- Leads a 2 mm pull cord from its drum to the handle of a salad spinner, and supports the handle's barrel at rest.
- Datum: the point where the cord passes the guide's front face.
- Handle barrel: 5.5 mm radius, 16 mm long, crosswise, its axis 5.5 mm in front at datum height. It knocks back against the guide when the spring reels it in.
- Cord: comes from behind up to 6° from above or 8° from below and up to 5° from one side; leaves forward, 22° upward, at up to 40 N.
- Housing: a socket 28 mm to the right, seen from the handle, 8.3 × 2.8 mm and 6 mm deep, its floor 21 mm below datum, directly behind the front face.
- Cover: underside 9 mm above datum. 2.7 mm behind datum it has a wall, from 3 mm to the left outward, and the end of a 1.5 mm rib, 3.5 mm to the right; both reach down to 7.5 mm below datum. 0.15 mm in front of datum it has two lips, 4.3 to 8.5 mm to either side, which reach down to 6.2 mm above datum.
- Turning below: a pinion of 19.5 mm radius, centred 5.5 mm in front, top at −12.5. Its middle, out to 7 mm radius, can rise to −10, and to −8.7 within 4 mm.
- Damp. 100,000 a year.

A pinion turns right under the eye, so the guide cannot stand on the floor there. It is a 2.5 mm plate whose foot, 8 mm wide, goes down 28 mm to the side, beyond the pinion's 19.5 mm radius. The foot drops into the socket, and the plate's top stops 0.1 mm under the cover, so nothing has to fasten it. The cover's wall and rib, 0.2 mm behind the plate, take the handle's knock and keep it from leaning back; the two lips in front of its top keep it from tipping forward under the barrel's weight on the shelf.

The cord bends by up to 28° here. At 40 N that puts 2 × 40 × sin 14° = 19 N on the eye, with the cord sliding at every pull. Hence acetal, which is slippery and wears well, and an eye of 2.8 mm that flares with rounded lips to both faces.

A shelf 2 mm thick reaches forward under the barrel with 0.1 mm of play. Its underside is 7.6 mm below the cord, clear of the parts that can rise.

The mould parts at mid-thickness, so the eye can flare both ways without a slide.

The model, in CadQuery:

```python
"""Cord guide. The eye is its origin, at the front face; Y points up and Z forward, to the handle.
It stands in the housing's socket and reaches up to the cover."""

import cadquery as cq

WALL = 2
RIB_DRAFT = 0.6
WINDOW_TOP = 142
HOUSING_Z = 110
HANDLE_Z = 133
BARREL_R = 5.5
BARREL_L = 16
CORD_HOLE = 2.8
LEAD_IN = 0.7
GUIDE_T = 2.5
GUIDE_FOOT_X = 28
GUIDE_FOOT_W = 8
INSIDE_Z = HOUSING_Z + WALL

half, top, sill, foot = BARREL_L / 2, WINDOW_TOP - 0.1 - HANDLE_Z, -BARREL_R - 0.1 - WALL, INSIDE_Z - HANDLE_Z
near, far = GUIDE_FOOT_X - GUIDE_FOOT_W / 2, GUIDE_FOOT_X + GUIDE_FOOT_W / 2

guide = (
    cq.Workplane("XY")
    .polyline([(-half, sill - 2), (near, sill - 2), (near, foot), (far, foot), (far, 0), (half, top), (-half, top)])
    .close()
    .extrude(-GUIDE_T)
)
guide = guide.edges(cq.selectors.NearestToPointSelector((near, sill - 2, -GUIDE_T / 2))).fillet(2)
guide = guide.edges(cq.selectors.NearestToPointSelector((far, 0, -GUIDE_T / 2))).fillet(6)
guide = guide.faces(">Y").edges("|X").chamfer(LEAD_IN)

# cradle under the barrel
cradle = (
    cq.Workplane("XY", origin=(0, sill + WALL / 2, 0))
    .rect(BARREL_L - 2, WALL)
    .extrude(BARREL_R + 3, taper=RIB_DRAFT)
)
guide = guide.union(cradle)

eye = CORD_HOLE / 2
cord_hole = (
    cq.Workplane("XZ")
    .polyline([(0, 0), (eye + 1, 0), (eye, -0.7), (eye, 0.7 - GUIDE_T), (eye + 1, -GUIDE_T), (0, -GUIDE_T)])
    .close()
    .revolve(360, (0, 0, 0), (0, 1, 0))
    .edges(cq.selectors.RadiusNthSelector(0))
    .fillet(0.8)
)
guide = guide.cut(cord_hole)

result = guide
```
